- Stops a 17 kg battery pack from rattling in a robot's battery well.
- The gap is 5 mm between pack and well on each of four sides, and 5 mm between the pack's top and a hold-down bar. One pad on each side and two under the bar: 1,200 a year.
- The pack is lowered past the side pads. Its lowest 20 mm are tapered inward by 10 mm.
- Smallest seats: a rail 30 mm high at the side; a bar 54 mm wide on top.
- Load: a 3 m/s² stop on a 20° ramp pushes the pack with 108 N. A rubber mat under it holds about 94 N by friction.
- Dry, −20 to +40 °C.

Each pad has to fill 5 mm with some pressure left over, whatever the scatter of a welded well. Foam 7 mm thick does it: it is squeezed by 2 mm, or 29 %.

The mat carries most of the push, so 108 − 94 = 14 N is left for a pad. At 30 × 20 mm that is 23 kPa, which soft foam bears without going flat. The 20 mm side fits the 30 mm rail with 5 mm to spare above and below, and the 30 mm side fits under the bar.

As the pack comes down, its tapered foot leaves 15 mm a side, so it passes the 7 mm pads and then squeezes them gradually. The corners are rounded by 3 mm, so they don't peel first. One size serves all six places, cut from sheet on a steel-rule die and stuck on.

The model, in CadQuery:

```python
"""Battery pad."""

import cadquery as cq

BATTERY_PAD = (30, 20, 7)

length, width, thickness = BATTERY_PAD
cushion = (
    cq.Workplane("XY")
    .box(length, width, thickness, centered=(True, True, False))
    .edges("|Z")
    .fillet(3)
)

result = cushion
```
